In a vibrating bowl that sorts plugs of 18 x 8.25 x 2.4 mm, this part keeps them in and carries the spiral track. Heights are from the bowl's floor, and angles run anticlockwise from the right. The track's outer edge lies at 118.5 mm radius and climbs to 49.4 mm. Its lower turn passes 26 to 30 mm up between 270° and 316°. A straight outlet leaves through the wall between 270° and 307°, its lowest point 34 mm up. Above it a sensor's lead, 2.2 mm thick, leaves at about 283°, 69 mm up. Rejected plugs drop back inside. Those that fall into a tray outside must slide back in at floor level between 256° and 278°. An air jet of 1.5 mm bore enters at 266°, 42.6 mm up. The bowl twists 0.25° each way at 50 Hz. Sixty bowls are built a year.

The track needs a round, weldable wall, so I laser cut a strip of 304 with its openings, roll it to 240 mm outside diameter and weld the seam at the back, away from the openings. At 1.5 mm it takes the weld of the track and leaves the bowl light to shake.

It is 88 mm high. That is 39 mm above the top of the track, about twice a plug's length, so hopping plugs don't get over it.

The outlet's window runs from 270° to 308° and from 33 to 80 mm up, which clears the outlet's underside by about 1 mm and lets the sensor's lead out above it. A window that ran on to 316° would leave a gap of 19 mm past the outlet, with a sill only 3 to 4 mm above the track's lower turn. A plug that rides on another could slip out there, where no tray lies below. The 2 mm left beside the outlet is less than a plug's thickness. The return opening is 8 mm high and 22° wide, or 46 mm along the wall. A plug lying flat passes it in any direction. A 1.5 mm hole admits the jet.

After welding, the wall and track are coated together with polyurethane, which grips the plugs.

The model, in build123d:

```python
"""Bowl wall."""

from build123d import *

UP = (0, 0, 1)
LEFT = (-1, 0, 0)
RIGHT = (1, 0, 0)
BACK = (0, 1, 0)
LOW = (Align.CENTER, Align.CENTER, Align.MIN)
BOWL_R, BOWL_T = 120, 1.5
WALL_ARC = (90.1, 449.9)
BOWL_H = 88
BOWL_JET = (266, 42.6, 1.5)
OUTLET_WINDOW, RETURN_WINDOW = (270, 308, 33, 80), (256, 278, 8)  # the first leaves less than a plug's thickness beside the outlet


def at(point, way=UP, x=None):
    """A place whose z points along way."""
    return Plane(origin=point, x_dir=x or (BACK if way in (LEFT, RIGHT) else RIGHT), z_dir=way).location


def boss(points, way, d, length, mode=Mode.ADD):
    with Locations(*[at(point, way) for point in points]):
        Cylinder(d / 2, length, align=LOW, mode=mode)


def drill(points, way, d, depth):
    boss(points, way, d, depth, Mode.SUBTRACT)


def outline(corners):
    with BuildSketch() as sketch:
        Polygon(*[corner[:2] for corner in corners], align=None)
        for corner in corners:
            if len(corner) == 3:
                fillet(sketch.vertices().sort_by_distance(corner[:2])[0], corner[2])
    return sketch.sketch


def arc_wall(radii, heights, angles, mode=Mode.ADD):
    section = outline([(radii[0], heights[0]), (radii[1], heights[0]), (radii[1], heights[1]), (radii[0], heights[1])])
    revolve(Rot(0, 0, angles[0]) * (Plane.XZ * section), Axis.Z, angles[1] - angles[0], mode=mode)


with BuildPart() as wall:
    arc_wall((BOWL_R - BOWL_T, BOWL_R), (0, BOWL_H), WALL_ARC)
    arc_wall((BOWL_R - 5, BOWL_R + 5), OUTLET_WINDOW[2:], OUTLET_WINDOW[:2], Mode.SUBTRACT)
    arc_wall((BOWL_R - 5, BOWL_R + 5), (0, RETURN_WINDOW[2]), RETURN_WINDOW[:2], Mode.SUBTRACT)
    with Locations(Rot(0, 0, BOWL_JET[0])):
        drill([(BOWL_R + 1, 0, BOWL_JET[1])], LEFT, BOWL_JET[2], 4)

result = wall.part
```
